A filter membrane 0.15 mm thick would tear under vacuum if nothing held it up, so a drained support has to lie right beneath it in the filter holder. The holder offers a recess 40.8 mm across and 2 mm deep, whose ledge leaves a 39 mm opening with more than 20 mm of free depth below, and the support's top must end level with the recess's edge; the funnel above exposes a 38 mm circle of membrane to 85 kPa, which is 0.085 × π × 19² = 96 N. Liquid should pass over as much of that circle as possible, the support must lift out for washing in detergent and ethanol and for steam at 121 °C, and 4,500 are wanted each year.

Close support and free drainage pull against each other. Rings settle it: 0.6 mm lands with 1.8 mm slots between them leave about 70% of the 38 mm circle open.

The slots narrow to 1 mm at the bottom. The rings therefore stand on feet 1.4 mm wide, and the mould's cores draw out of the slots upwards. Polysulfone takes the steam, and at 4,500 a year a mould is the cheap way to make so many slots.

Six radial ribs, 1.6 mm wide, tie the rings together. They start 1 mm below the top, so each slot stays open all round under the membrane, and reach 3 mm below the plate into the free bowl.

The ribs act as three beams across the 39 mm opening, each with 32 N. At the centre that gives 16 × (19.5 − 12.7) = 109 N mm on a section of 1.6 × 4 mm, or about 25 MPa, against roughly 70 MPa at yield.

At 40.4 mm across and 2 mm thick, the plate drops into the recess with play and lies flush.

The part in build123d (millimetres):

```python
"""Support plate."""

from build123d import *

SUPPORT_D, SUPPORT_T, SUPPORT_PITCH, SUPPORT_LAND, SUPPORT_SLOT, SUPPORT_RINGS = 40.4, 2, 2.4, 0.6, 1, 7
RIB_T = 1.6
RIB_H = 3
RIBS = 6
THROAT_D = 38


def outline(points, plane=Plane.XZ):
    """A closed sketch through the corners; a third number rounds a corner."""
    with BuildSketch() as sketch:
        with BuildLine():
            Polyline([p[:2] for p in points], close=True)
        make_face()
        for a, b, radius in (p for p in points if len(p) == 3):
            fillet(sketch.vertices().sort_by_distance((a, b, 0))[0], radius)
    return plane * sketch.sketch


outer, mouth, throat = SUPPORT_D / 2, (SUPPORT_PITCH - SUPPORT_LAND) / 2, SUPPORT_SLOT / 2
with BuildPart() as support:
    revolve(outline([(0, 0), (outer - 0.05, 0), (outer, -SUPPORT_T), (0, -SUPPORT_T)]), Axis.Z)
    for k in range(SUPPORT_RINGS):
        r = THROAT_D / 2 - mouth - SUPPORT_LAND - k * SUPPORT_PITCH
        revolve(outline([(r - mouth, 0), (r + mouth, 0), (r + throat, -SUPPORT_T), (r - throat, -SUPPORT_T)]), Axis.Z, mode=Mode.SUBTRACT)
    with BuildSketch(Plane.XY.offset(-SUPPORT_T)) as ribs:
        with PolarLocations(0, RIBS):
            Rectangle(outer - 1.4, RIB_T, align=(Align.MIN, Align.CENTER))
    extrude(amount=SUPPORT_T / 2, taper=1)
    extrude(Pos(0, 0, -SUPPORT_T) * ribs.sketch_local, amount=-RIB_H, taper=1)

result = support.part
```
